This wheel drives one rubber track of a robot from a hub. Datum: the track's middle plane and the hub's axis.

- The track has a 64 mm pitch. Its cords run 6 mm outside its inner face.
- It is driven by two rows of lugs inside it, 12 to 34 mm either side of the middle. They are 22 mm high, 34 mm long at the root and 20 mm at the tip.
- At 200 rpm the track should run at about 8.4 km/h. Peak torque is 125 Nm.
- The hub's face lies 11 mm inboard of the datum, 112 mm in diameter. It has a 44.94 mm spigot, 27 mm long, and four M10 studs on a 90 mm circle, standing 40 mm out.
- A washer of 40 mm on the spigot's end must not touch this part.
- The frame leaves a radius of 119 mm. Within it a fixed stay crosses behind this part, its face 33 mm inboard of the datum.
- Mud, stones, rain.
- 200 a year.

8.4 km/h at 200 rpm is 0.70 m a turn, so 11 teeth. The pitch radius is 11 × 64 / 2π = 112 mm; less the cords' 6 mm, the rim is 106 mm.

The lugs come in two rows, so one 18 mm disc runs between them with 3 mm to spare each side. Teeth cross it as bars 60 mm long and push both rows. They are 25 mm thick, which leaves about 2 mm each side of a lug. Strength is no issue: 125 Nm at the teeth's radius of 92 mm is 1,359 N, and half of that at 12 mm from the disc gives under 4 MPa.

Eleven cross bars on a disc suit a casting. At 200 a year, sand casting in A356 needs only a pattern. All walls have at least 2° of draft, and six windows save metal. The metal is fed through the boss, and a chill at each thick tooth freezes it first.

Only the boss is machined: two faces 26 mm apart, a 45 mm bore and four 10.5 mm holes. The spigot thus ends 1 mm proud of the boss, and the washer stays clear.

CAD program (build123d, mm):

```python
"""Sprocket. With stock on the faces of its boss it is the raw casting, which has no holes."""

from math import cos, pi, radians, sin, tan
from build123d import *

RIGHT, LEFT = SIDES = (-1, 1)
CLEARANCE = {3: 3.4, 4: 4.5, 5: 5.5, 6: 6.6, 8: 9, 10: 10.5, 12: 13}
TRACK_PITCH = 64
CORD = 6
TEETH = 11
SPROCKET_R = round(TEETH * TRACK_PITCH / (2 * pi) - CORD)
DISC_HALF, SPROCKET_BOSS_R, SPROCKET_BACK, SPROCKET_FACE, CAST_DRAFT = 9, 57, 11, 15, 2
TOOTH_R, TOOTH_ANGLE, TOOTH_SIZE, TOOTH_HALF, SPROCKET_WINDOWS = 92, -90, (24, 25), 30, 6
STUD_CIRCLE = 90
STUD_ANGLE = 75
SPIGOT = 45


def tand(angle):
    return tan(radians(angle))


def bolt_circle(diameter, start):
    return [(diameter / 2 * cos(radians(start + 90 * k)), diameter / 2 * sin(radians(start + 90 * k))) for k in range(4)]


def sides_of(corners):
    return list(zip(corners, [*corners[1:], corners[0]]))


def outline(corners, plane=Plane.XY):
    """A polygon; a third number rounds that corner."""
    with BuildSketch() as sketch:
        with BuildLine():
            Polyline(*[corner[:2] for corner in corners], close=True)
        make_face()
        for corner in corners:
            if len(corner) > 2 and corner[2]:
                fillet(sketch.vertices().sort_by_distance((*corner[:2], 0))[0], corner[2])
    face = sketch.face()
    return plane * (face if face.normal_at().Z > 0 else -face)


def set_back(corners, normal, distances):
    """The corners of a polygon whose sides are each moved inward by their distance."""
    inward = [normal.cross(b - a).normalized() for a, b in sides_of(corners)]
    moved = []
    for k, corner in enumerate(corners):
        lean = inward[k - 1].dot(inward[k])
        shift = inward[k - 1] * (distances[k - 1] - lean * distances[k]) + inward[k] * (distances[k] - lean * distances[k - 1])
        moved.append(corner + shift / (1 - lean**2))
    return moved


def normal_of(corners):
    return sum((a.cross(b) for a, b in sides_of(corners)), Vector()).normalized()


def inset(corners, by, radius):
    points = [Vector(corner) for corner in corners]
    return [(p.X, p.Y, radius) for p in set_back(points, normal_of(points), [by] * len(points))]


def holes(diameter, places, depth=None):
    with Locations(*places):
        Hole(diameter / 2, depth)


def turn_profile(profile):
    """Adds a body of revolution about Z from (diameter, z) corners."""
    revolve(outline([(corner[0] / 2, *corner[1:]) for corner in profile], Plane.XZ), Axis.Z)


stock = 0

rim, boss, lean = 2 * SPROCKET_R, 2 * SPROCKET_BOSS_R, 2 * tand(CAST_DRAFT)
face, back = SPROCKET_FACE + stock, SPROCKET_BACK + stock
with BuildPart() as sprocket:
    turn_profile([(0, face), (boss - face * lean, face), (boss - DISC_HALF * lean, DISC_HALF, 1.5), (rim - DISC_HALF * lean, DISC_HALF), (rim, 0),
                  (rim - DISC_HALF * lean, -DISC_HALF), (boss - DISC_HALF * lean, -DISC_HALF, 1.5), (boss - back * lean, -back), (0, -back)])
    with BuildSketch():
        with PolarLocations(TOOTH_R, TEETH, start_angle=TOOTH_ANGLE):
            RectangleRounded(*TOOTH_SIZE, 5)
    extrude(amount=TOOTH_HALF, both=True, taper=CAST_DRAFT)
    window = [(61, -24), (61, 24), (78, 6), (78, -6)]
    for k in range(SPROCKET_WINDOWS):
        plane = Plane.XY.rotated((0, 0, k * 360 / SPROCKET_WINDOWS))
        mouths = [outline(inset(window, 0, 3.5), plane.offset(way * (DISC_HALF + 0.1))) for way in SIDES]
        loft([mouths[0], outline(inset(window, 0.5, 3), plane), mouths[1]], ruled=True, mode=Mode.SUBTRACT)
    if not stock:
        with Locations(Location((0, 0, -back), (180, 0, 0))):
            CounterSinkHole(SPIGOT / 2, SPIGOT / 2 + 1, counter_sink_angle=90)
        holes(CLEARANCE[10], bolt_circle(STUD_CIRCLE, STUD_ANGLE))

result = sprocket.part
```
